- Braces an upright column against its floor plate, on two opposite sides.
- Datum: column axis and floor.
- The column is a steel tube of 160 mm outside diameter. On a third side it is cut open from 20 to 205 mm height, so that a jack can go in.
- The floor plate's top is at 20 mm, and its edge lies 170 mm from the axis in this direction.
- Both neighbours are steel and are joined to this piece for good.
- Load: the column is tipped by up to 920 N m, in either direction.
- Indoors, with release agent running down the column.
- 400 a year, two to a machine.

The cut-away takes about a third of the tube's circumference just where the bending is greatest. The gusset therefore has to reach past it. It ends at 220 mm, 15 mm above the opening, and brings the load back into the full tube.

At the bottom it runs out to 148 mm from the axis, which leaves 22 mm of floor plate for the weld round its end. If the two gussets alone took the tipping moment, each toe would carry 920 / 0.296 = 3.1 kN. That is little for 15 mm plate, so mild steel S235 is enough.

The outer edge slopes from the toe to the top, as the moment needs no full rectangle. Neither end runs to a point: the toe is 25 mm high and the top 10 mm wide, so the welds can go round them. The piece is a flat laser cut with straight edges.

CAD program (CadQuery, mm):

```python
"""Long gusset."""

import cadquery as cq

BASE_T = 20
COLUMN_D = 160
GUSSET_T, GUSSET_TOP, GUSSET_NOSE, GUSSET_TOE = 15, 220, 10, 25
LONG_GUSSET_R = 148
COLUMN_R = COLUMN_D / 2

reach = LONG_GUSSET_R

plate = (
    cq.Workplane("XZ")
    .polyline([
        (COLUMN_R, BASE_T),
        (reach, BASE_T),
        (reach, BASE_T + GUSSET_TOE),
        (COLUMN_R + GUSSET_NOSE, GUSSET_TOP),
        (COLUMN_R, GUSSET_TOP),
    ])
    .close()
    .extrude(GUSSET_T / 2, both=True)
)

result = plate
```
